One round key draws and dispenses on a pen-like pipette. It works a 1.6 N switch through a rubber pad, 3 mm across and 1.5 mm thick. Heights count from the switch's top, on the key's axis.

- 0.25 mm of free travel, then 0.3 mm in the switch, clicking at 3 N or less. At 0.95 mm the body must take the thumb's force.
- Body: a ring of 13.7 mm bore. Its ledge, at 13.9 mm, rises 18° to the back.
- Below the ledge, a D-shaped well: radius 5.7 mm, flat 2.2 mm ahead of the axis. Two windows in the flat, 1.9 mm wide and 7.7 mm between centres, run from the well's floor at 2.1 mm up to 4.6 mm.
- A collar in the well, ending at 5.1 mm, with a 3.3 mm hole, carries the return spring: 4.2 mm outside, 14 mm free, 0.23 N/mm.
- Must not fall out.
- Wiped with isopropanol; 4,000 a year.

Cap, guides, snap legs and stem come out of the mould as one piece, in PEI because of the isopropanol.

The rim follows the ledge's 18° slope and rests 0.95 mm above it, so a hard push ends on the body. The spring is held at 10.4 mm: 3.6 mm x 0.23 N/mm = 0.8 N. With 0.1 N more from the travel and 1.6 N from the switch, the click comes at about 2.5 N.

Two guides keep the key upright: cheeks in the well and the 3 mm stem in the collar. The cheeks follow the well's D shape, so the sloping rim cannot turn out of line.

Two legs catch the upper edges of the windows with barbs and hold the key against its spring. Going in, a leg 7.5 mm long and 1.1 mm thick bends by 0.5 mm: 1.5 x 1.1 x 0.5 / 7.5² = 1.5% strain, which PEI takes.

The cap is 12.7 mm across, at least 0.45 mm clear of the ring. Its middle is hollow under a 1.4 mm top and takes the spring's upper end.

CAD program (CadQuery, mm):

```python
"""Button, cap up, its front towards -Y. The switch's top lies at z = 69.9 and the key's axis at y = 1.6; FRONT is the pipette's front."""

from math import cos, radians, sin, tan
import cadquery as cq

DRAFT = 0.6
LEAN = tan(radians(DRAFT))
SLOPE = 18
FRONT = -18.7
TOP_Y = 1.6
HEAD_TOP = 79.6
CROWN = 90
NECK_FLAT = -1.9
BUTTON_R = 6.35
BUTTON_Z = 88
BUTTON_SLOPE = 22
NECK_TOP = 77.2
NECK_BORE = 5.7
STEM_D = 3
SPRING_PAD = 85.4
LEG_X, LEG_W, LEG_ROOT, LEG_FACE, BARB, BARB_Z, PRESS, PAD_T = 3.85, 1.5, 82, NECK_FLAT + 1.4, 0.5, 74.5, 0.3, 1.5
PLAY, OVERTRAVEL = 0.25, 0.4  # a key's free travel before its switch; what the button's pad yields before the rim lands
BUTTON_TRAVEL = PLAY + PRESS + OVERTRAVEL
BUTTON_RIM = NECK_TOP + BUTTON_TRAVEL
BUTTON_FACE = cq.Plane(
    origin=(0, TOP_Y, BUTTON_Z),
    xDir=(1, 0, 0),
    normal=(0, -sin(radians(BUTTON_SLOPE)), cos(radians(BUTTON_SLOPE))),
)
BOARD_T = 0.8
TOP_BOARD_Z = 66.6
SWITCH_H = 2.5
STEM_END = TOP_BOARD_Z + BOARD_T + SWITCH_H + PLAY + PAD_T


def turned(*profile):
    """A solid of revolution about the button's axis through (radius, height) points."""
    return cq.Workplane("XZ", origin=(0, TOP_Y, 0)).polyline(profile).close().revolve(360, (0, 0, 0), (0, 1, 0))


def across(*profile, width=30):
    """A prism along X through (y, z) points."""
    return cq.Workplane("YZ").polyline(profile).close().extrude(width / 2, both=True)


def drafted(centre, width, height, start, end, draft=DRAFT):
    """A rectangle of that size at height start, growing by the draft until end."""
    grow = abs(end - start) * tan(radians(draft))
    return (
        cq.Workplane("XY", origin=(*centre, start))
        .rect(width, height)
        .workplane(offset=end - start)
        .rect(width + 2 * grow, height + 2 * grow)
        .loft(ruled=True)
    )


def slope(height):
    """The sloping plane that has this height at the front."""
    return cq.Plane(origin=(0, FRONT, height), xDir=(1, 0, 0), normal=(0, -sin(radians(SLOPE)), cos(radians(SLOPE))))


def below(plane, offset=0):
    """A block that fills the space under a plane."""
    return cq.Workplane(plane).workplane(offset=offset).rect(100, 100).extrude(-50)


def neck(radius, flat, start, end, draft):
    """A drafted D, its flat to the front."""
    grow = (end - start) * tan(radians(draft))
    return turned((0, start), (radius, start), (radius + grow, end), (0, end)).intersect(
        across((flat, start), (flat - grow, end), (15, end), (15, start))
    )


rim, root, face = BUTTON_RIM, LEG_ROOT, LEG_FACE
head_r = BUTTON_R + 0.05
button = (
    turned((0, HEAD_TOP), (head_r, HEAD_TOP), (head_r - 12 * LEAN, HEAD_TOP + 12), (0, HEAD_TOP + 12))
    .intersect(below(BUTTON_FACE))
    .faces(">Z")
    .edges()
    .fillet(0.4)
    .cut(below(slope(rim)))
)

# Guide cheeks, snap legs, stem and spring pad
between = drafted((0, TOP_Y), 2 * LEG_X - LEG_W - 0.4, 20, CROWN, root - 1)
cheeks = neck(NECK_BORE - 0.05, face, root, 88, DRAFT).cut(between).intersect(below(slope(rim + 0.5)))
button = button.union(cheeks)

hollow_r = BUTTON_R - 1.1
hollow = between.intersect(
    turned((0, root - 1), (hollow_r, root - 1), (hollow_r - 9 * LEAN, root + 8), (0, root + 8))
).intersect(below(BUTTON_FACE, -1.4))
button = button.cut(hollow)

tip, back = face - 0.1 - BARB, face + 1
leg_profile = across(
    (face, root + 0.5),
    (face, BARB_Z),
    (tip, BARB_Z),
    (tip, BARB_Z - 0.3),
    (face + 0.1, BARB_Z - 1.4),
    (back, BARB_Z - 1.4),
    (back + 0.1, root + 0.5),
)
for side in (-1, 1):
    leg = drafted((side * LEG_X, 0), LEG_W - 0.1, 4, BARB_Z - 1.4, root + 0.5).intersect(leg_profile)
    button = button.union(leg)

stem = turned(
    (0, STEM_END),
    (STEM_D / 2, STEM_END),
    (STEM_D / 2 + (SPRING_PAD - STEM_END) * LEAN, SPRING_PAD),
    (2.15, SPRING_PAD),
    (2.2, CROWN),
    (0, CROWN),
).intersect(below(BUTTON_FACE, -0.7))
button = button.union(stem)

result = button
```
